This part joins a robot's forearm tube to its bending wrist, 0.96 m out from the elbow motor, and houses the wrist's gears in oil. From the wrist centre, with x forward and y along the bend axis, the tube ends at x -198 in a face 182 x 144 mm with 11 mm holes at y ±64, z 45, M10 threads at y ±13, z -59, and 6 mm dowels at (0, -59) and (74, 27); two pinion shafts lie along x at y ±52, z -23.35, in taper roller bearings of 52 mm from x -152.5 to -114 and needle bearings of 34 mm from -109 to -77. A cap with six M5 screws shuts in each pair of taper roller bearings at x -153, and a third shaft, on the centre line, ends in a 28 x 8 mm ball bearing from x -160 to -152. A housing 57 mm wide swings between -125 and 120 degrees in the middle, with 130 x 7 mm lip seals beside it and 148 mm gear wheels outboard, closed by covers with a 150 mm pilot and eight M5 screws on 163 mm. The tube joint sees 775 N m of twist at peak; 1,500 a year.

Each kilogram here loads the elbow with about 9.4 N m, so the fork is aluminium. A356, hardened to T6, casts well round the cores that form the gear chambers. Bearing seats, seal seats and faces are then machined.

The slot is 60 mm wide and leaves 1.5 mm at each side of the swinging housing. Scoops at its inner end make room at both ends of the swing. The cheeks are 180 mm round. Their chambers of 152 mm clear the wheels by 2 mm and leave 14 mm of wall. The webs between chamber and slot are 8.5 mm thick and hold the 7 mm seals.

Two M10 screws come from the tube into threads at the top. Two go the other way from a pocket underneath. At 45 N m each grips with about 22 kN. With friction of 0.15 the joint holds some 930 N m before the dowels are needed. One dowel has a round hole and the other a slot that points at it, so small errors of pitch don't jam them.

CAD program (build123d, mm):

```python
"""Wrist fork."""

import math
from functools import cache
from itertools import pairwise
from typing import NamedTuple
from build123d import *

class Holes(NamedTuple):
    """Like holes, entered from a side; spots are the two other coordinates."""
    side: str
    at: float
    spots: list
    d: float
    depth: float
    thread: float = 0  # tapped length; d is then the thread's size
    seat: tuple = ()  # spot face or counterbore above the mouth: diameter, height
    reamed: bool = False


class Bore(NamedTuple):
    """A stepped seat with a lead-in: (diameter, depth) for each step."""
    side: str
    at: float
    spots: list
    steps: list
    seat: tuple = ()  # the face round it: diameter, height


class Pocket(NamedTuple):
    side: str
    at: float
    spots: list
    size: tuple
    corner: float
    depth: float
    turn: float = 0


PITCH = {3: 0.5, 4: 0.7, 5: 0.8, 6: 1, 8: 1.25, 10: 1.5, 12: 1.75, 14: 2, 16: 2, 24: 3}
CLEARANCE = {3: 3.4, 4: 4.5, 5: 5.5, 6: 6.6, 8: 9, 10: 11, 12: 13.5, 16: 17.5}
HEAD = {3: 5.5, 4: 7, 5: 8.5, 6: 10, 8: 13, 10: 16, 12: 18, 16: 24}  # ISO 4762
CENTRE = [(0, 0)]


def polar(r, angle, centre=(0, 0)):
    return centre[0] + r * math.cos(math.radians(angle)), centre[1] + r * math.sin(math.radians(angle))


def ring(d, count, first=0, step=None, centre=(0, 0)):
    return [polar(d / 2, first + k * (step or 360 / count), centre) for k in range(count)]


def about(centre, spots):
    return [(centre[0] + u, centre[1] + v) for u, v in spots]


def grid(us, vs):
    return [(u, v) for u in us for v in vs]


def box(x0, x1, y0, y1, r=0):
    return [(x, y, r) if r else (x, y) for x, y in ((x0, y0), (x1, y0), (x1, y1), (x0, y1))]


def tapped(side, at, spots, size, length, depth=0, seat=()):
    return Holes(side, at, spots, size, depth or length + 3 * PITCH[size], length, seat)


def clear(side, at, spots, size, depth, sunk=0):
    return Holes(side, at, spots, CLEARANCE[size], depth, seat=(HEAD[size] + (2 if size > 8 else 1), sunk) if sunk else ())


def dowelled(side, at, spots, d, depth):
    """What a pair of dowels slides into, in a face across x: a reamed hole, and a slot as wide that points at it."""
    (y0, z0), (y1, z1) = spots
    turn = math.degrees(math.atan2(z1 - z0, y1 - y0)) * (1 if side == "+X" else -1)
    return Holes(side, at, spots[:1], d, depth, reamed=True), Pocket(side, at, spots[1:], (d + DOWEL_ROOM, d), d / 2, depth, turn)


SHOULDER = (175, 495)  # axis 2: ahead of axis 1, above the floor
LOWER_ARM = 900
ELBOW_RISE = 175
FOREARM = 960
RANGE = {1: (-180, 180), 2: (-90, 150), 3: (-180, 75), 4: (-400, 400), 5: (-125, 120), 6: (-400, 400)}
DRAFT_ANGLE = 1.5
STOCK = 3
LEAD_IN = 0.8
DRAFT = math.tan(math.radians(DRAFT_ANGLE))
SEAT = 0.02
SNUG = 0.01
DOWEL_ROOM = 2  # along the slot for the second dowel of a pair
B6001 = (12, 28, 8)
B32205 = (25, 52, 19.25)
NEEDLE = (26, 34, 16)
SHIM = 0.5  # nominal; each is chosen at assembly, to preload taper roller bearings or to set a mesh
TILT_SEAL = (115, 130, 7)
FRAME_R = 198
DRUM_R = 200
ARM_PARTING = -143
AXIS_3 = (0, -ELBOW_RISE)
TUBE_FRONT = 762
WRIST_FACE, WRIST_SEAM = (91, -72, 72, 32), (4, 1)
UPPER_SCREWS, LOWER_SCREWS, WRIST_DOWELS = grid((-64, 64), (45,)), grid((-13, 13), (-59,)), [(0, -59), (74, 27)]  # the lower ones go in from the wrist
FORK_REAR, CHEEK_R, CHEEK_FACE, SLOT_HALF, SLOT_END = TUBE_FRONT - FOREARM, 90, 91, 30, -118
SPUR_SPAN, PINION_Y = 1.5 * (35 + 41) / 2, 52
HYPOID_OFFSET = math.sqrt(SPUR_SPAN ** 2 - PINION_Y ** 2)
PINIONS = {5: (PINION_Y, -HYPOID_OFFSET), 6: (-PINION_Y, -HYPOID_OFFSET)}
PINION_BEARING_AT = -152.5
NEEDLE_AT = -109
FORK_WEB = -161
PINION_CUPS = (PINION_BEARING_AT, PINION_BEARING_AT + B32205[2])
NECK_AT = NEEDLE_AT + 2 * NEEDLE[2]
CAP_AT = PINION_BEARING_AT - SHIM
CAP_THICK = 9.8
CAP_HOLES = clear("+Z", 4.5, ring(62, 3, 70, 20) + ring(62, 3, 250, 20), 5, 4.5, CAP_THICK - 4.5)
CAP_TAPS = tapped("-X", CAP_AT, [spot for at in PINIONS.values() for spot in about(at, CAP_HOLES.spots)], 5, 13, 15)
CAP_POCKETS = Pocket("-X", FORK_REAR, list(PINIONS.values()), (41, 77), 14, CAP_AT - FORK_REAR)
PINION_BORES = Bore("-X", CAP_AT, CAP_POCKETS.spots,
                    [(d, x - CAP_AT) for d, x in ((B32205[1] - SNUG, PINION_CUPS[1] + B32205[2]), (44, NEEDLE_AT), (NEEDLE[1] - 2 * SEAT, NECK_AT), (28, -64))],
                    (66.5, CAP_POCKETS.depth))
CHEEK_FLOOR = 38.5
CHEEK_ROOM = 150
FORK_SHAFT_BORE = Bore("-X", FORK_WEB + 1, CENTRE, [B6001[1:], (23, 9)], (32, 2))
FORK_TAPS = tapped("-X", FORK_REAR, UPPER_SCREWS, 10, 21)
FORK_HOLES = clear("-X", FORK_REAR, LOWER_SCREWS, 10, 23)
FORK_SEAT, FORK_SEAM = FORK_REAR + FORK_HOLES.depth, -181
FORK_POCKET = Pocket("-Z", -73, [(FORK_SEAT + 40, 0)], (80, 54), 5, 23.5)
FORK_DOWEL_HOLE, FORK_DOWEL_SLOT = dowelled("-X", FORK_REAR, WRIST_DOWELS, 6, 9)
SIDES = (("+Y", 1), ("-Y", -1))
COVER_CIRCLE = ring(163, 8, 22.5)
CHEEK_BORES = [Bore(side, s * CHEEK_FACE, CENTRE, [(CHEEK_ROOM, 14)], (186, 4)) for side, s in SIDES]
CHEEK_SEAL_BORES = [Bore(side, s * CHEEK_FLOOR, CENTRE, [TILT_SEAL[1:], (124, CHEEK_FLOOR - SLOT_HALF + 1)], (136, 2)) for side, s in SIDES]
CHEEK_TAPS = [tapped(side, s * CHEEK_FACE, COVER_CIRCLE, 5, 10) for side, s in SIDES]
FORK_PLUGS = [tapped(side, s * CHEEK_FACE, [spot], 10, 15, depth) for side, s in SIDES for spot, depth in (((-172, 22), 45), ((-110.5, -25), 20))]
FORK_USER_TAP = tapped("+Z", 82, [(-175, 25)], 8, 12)
FORK_CORNER_TAPS = tapped("-Z", -68, grid((-132,), (-66, 66)), 8, 10, 12.5)
HYPOID_BACK = 75
ZERO_MARKS = {name: [Holes(side, at, [spot], 3, 2.5) for side, at, spot in marks] for name, marks in {
    "base": [("+Y", 205.5, (0, 150))], "frame": [("+Y", FRAME_R, (0, 184)), ("-X", SHOULDER[0] - DRUM_R, (-22, SHOULDER[1]))],
    "lower arm": [("-X", -143, (-110, 0)), ("-X", -106, (ARM_PARTING, LOWER_ARM))], "elbow": [("-X", -132.5, (-96, AXIS_3[1]))],
    "nose": [("+Y", 84.5, (316, 0))], "tube": [("+Y", 80, (366, 0))], "fork": [("+Z", CHEEK_R, (0, 44))],
    "tilt": [("+Z", 62.5, (0, 18)), ("+Z", 62, (117, 0))], "flange": [("+Y", 62.5, (0, -10))]}.items()}


def corners(points):
    """Each corner (x, y) or (x, y, radius) of a closed outline as (start, middle, end, centre) of its arc."""
    for k, corner in enumerate(points):
        p, a, b = (Vector(*q[:2]) for q in (corner, points[k - 1], points[(k + 1) % len(points)]))
        if len(corner) < 3:
            yield p, p, p, None
            continue
        u, v = (a - p).normalized(), (b - p).normalized()
        half, inward = math.acos(u.dot(v)) / 2, (u + v).normalized()
        centre = p + inward * (corner[2] / math.sin(half))
        yield p + u * (corner[2] / math.tan(half)), centre - inward * corner[2], p + v * (corner[2] / math.tan(half)), centre


def outline(points, plane=Plane.XY):
    """A sketch of straight lines and rounded corners."""
    arcs, edges = list(corners(points)), []
    for (start, middle, end, centre), following in zip(arcs, arcs[1:] + arcs[:1]):
        if centre is not None:
            edges.append(Edge.make_three_point_arc(start, middle, end))
        if (following[0] - end).length > 1e-6:
            edges.append(Edge.make_line(end, following[0]))
    face = Face(Wire(edges))
    return plane * (face if face.normal_at().Z > 0 else -face)


def spun(points, plane=Plane.XY):
    """A half section (radius, height), revolved about the plane's normal."""
    return plane * Solid.revolve(outline(points, Plane.XZ), 360, Axis.Z)


def across(side, at=0, spot=(0, 0)):
    """The work plane that looks toward side ("+X" ... "-Z"); spot gives the other two coordinates."""
    origin, normal, k = list(spot), [0, 0, 0], "XYZ".index(side[1])
    origin.insert(k, at)
    normal[k] = 1 if side[0] == "+" else -1
    return Plane(origin, x_dir=(0, 1, 0) if k == 0 else (1, 0, 0), z_dir=normal)


def rod(d, start, end, axis="Z", spot=(0, 0)):
    return Solid.make_cylinder(d / 2, abs(end - start), across("+" + axis, min(start, end), spot))


def prism(points, start, end, axis="Z"):
    """An outline in the two other coordinates, extruded along an axis."""
    way = across("+" + axis).z_dir
    sketch = outline(points, {"X": Plane.YZ, "Y": Plane.XZ, "Z": Plane.XY}[axis])
    return Solid.extrude(sketch.moved(Location(way * start)), way * (end - start))


def boss(d, side, at, spot, height, edge=1):
    """A round cast boss, d across at its top; tall ones have draft."""
    return spun([(0, 0), (d / 2, 0, edge), (d / 2 + 2 * height * DRAFT * (height > 15), -height), (0, -height)], across(side, at, spot))


def oval(x, half, z0, z1, r, crown=12):
    """A section across X of eight arcs: four corners of radius r between four crowned sides."""
    high, mid, t = (z1 - z0) / 2, (z0 + z1) / 2, math.tan(math.radians(crown / 2))
    cy, cz = ((a - r - (b - r) * t) / (1 - t * t) for a, b in ((half, high), (high, half)))
    quarter = [(half, 0), *(polar(r, a, (cy, cz)) for a in (crown, 45, 90 - crown)), (0, high)]
    upper = quarter + [(-y, z) for y, z in quarter[-2:0:-1]]
    ring = [Vector(x, y, mid + z) for y, z in upper + [(-y, -z) for y, z in upper]]
    return Wire([Edge.make_three_point_arc(ring[k - 1], ring[k], ring[k + 1]) for k in range(0, 16, 2)])


def mouths(feature, lift=0):
    """Where a feature's holes begin, or what lies so far above them."""
    return [across(feature.side, feature.at, spot).offset(lift).location for spot in feature.spots]


def cutter(feature):
    """What one hole, seat or pocket takes away, below z = 0."""
    if isinstance(feature, Pocket):
        u, v = feature.size
        return prism(box(-u / 2, u / 2, -v / 2, v / 2, feature.corner), -feature.depth, 1).rotate(Axis.Z, feature.turn)
    if isinstance(feature, Bore):
        steps, lead = feature.steps, LEAD_IN
    elif 0 < feature.thread < feature.depth:
        steps, lead = [(feature.d, feature.thread), (feature.d - PITCH[feature.d], feature.depth)], 0
    else:
        steps, lead = [(feature.d, feature.depth)], 0
    r = steps[0][0] / 2
    wide, high = feature.seat or (2 * (r + lead), 0.5)
    points = [(0, high), (wide / 2, high)] + [(wide / 2, 0)] * bool(feature.seat) + [(r + lead, 0)] * bool(lead or feature.seat) + [(r, -lead)] * bool(lead)
    for (d, depth), (following, _) in pairwise([*steps, (0, 0)]):
        points += [(d / 2, -depth), (following / 2, -depth)]
    return spun(points)


def cut(*features):
    """Machines holes, seats and pockets into the part that is being built."""
    for feature in features:
        with Locations(*mouths(feature)):
            add(cutter(feature), mode=Mode.SUBTRACT)


def seam(x):
    """A cast vee round the wrist: one marks the joint, and one the front of the fork's flange."""
    (half, bottom, top, r), (wide, deep) = WRIST_FACE, WRIST_SEAM
    rows = [oval(x + along, half + out, bottom - out, top + out, r + out) for along, out in ((-wide, deep), (0, -deep), (wide, deep))]
    return rod(3 * half, x - 0.9 * wide, x + 0.9 * wide, "X") - Solid.make_loft(rows, ruled=True)


@cache
def fork_body():
    with BuildPart() as body:
        extrude(Face(oval(FORK_REAR, *WRIST_FACE)), -FORK_REAR - 20, dir=(1, 0, 0))
        add([seam(x) for x in (FORK_REAR, FORK_SEAM)], mode=Mode.SUBTRACT)
        face = CHEEK_FACE + STOCK
        add(spun([(0, -face), (CHEEK_R, -face), (CHEEK_R, -SLOT_HALF, 6), (74, -SLOT_HALF), (74, SLOT_HALF), (CHEEK_R, SLOT_HALF, 6),
                  (CHEEK_R, face), (0, face)], across("+Y")))
        add(boss(22, "+Z", FORK_USER_TAP.at, FORK_USER_TAP.spots[0], 16))
        add([boss(18, "-Z", FORK_CORNER_TAPS.at, spot, 14) for spot in FORK_CORNER_TAPS.spots])
    return body.part


@cache
def fork_cores():
    """The slot with both cheeks' chambers, and the chamber of the spur gears."""
    with BuildPart() as cheeks:
        add(prism(box(SLOT_END, 130, -SLOT_HALF, SLOT_HALF, 28), -CHEEK_R - 6, CHEEK_R + 6))
        scoop = spun([(0, 80), (42, 92), (52, 92), (66, 106, 6), (66, 150), (0, 150)], across("+X"))
        add([scoop.rotate(Axis.Y, s * RANGE[5][0]) & prism(box(-200, 0, -80, 80), -80, 80) for s in (-1, 1)])
        add(rod(CHEEK_SEAL_BORES[0].steps[1][0] - 2 * STOCK, -50, 50, "Y"))
        for _, s in SIDES:
            add(rod(CHEEK_ROOM - 2 * STOCK, s * 70, s * (CHEEK_FACE + STOCK), "Y"))
            add(rod(CHEEK_ROOM + 2, s * (CHEEK_FLOOR + 0.5), s * (HYPOID_BACK + 2), "Y"))
    with BuildPart() as spurs:
        add(prism([(-52, 20, 8), (-40, -26, 8), (40, -26, 8), (52, 20, 8), (50, 60, 12), (-50, 60, 12)], FORK_REAR - 8, FORK_WEB, "X"))
        add([rod(63, FORK_REAR - 8, FORK_WEB, "X", spot) for spot in [*PINIONS.values(), *CENTRE]])
        add([rod(24, FORK_WEB - 1, NEEDLE_AT, "X", spot) for spot in PINIONS.values()])
    return [cheeks.part, spurs.part]


with BuildPart() as fork:
    add(fork_body())
    add(fork_cores(), mode=Mode.SUBTRACT)
    cut(PINION_BORES, FORK_SHAFT_BORE, FORK_TAPS, FORK_DOWEL_HOLE, FORK_DOWEL_SLOT, *CHEEK_BORES, *CHEEK_SEAL_BORES, *CHEEK_TAPS, *FORK_PLUGS, FORK_USER_TAP)
    cut(CAP_POCKETS, CAP_TAPS, FORK_POCKET, FORK_HOLES, FORK_CORNER_TAPS, *ZERO_MARKS["fork"])

result = fork.part
```
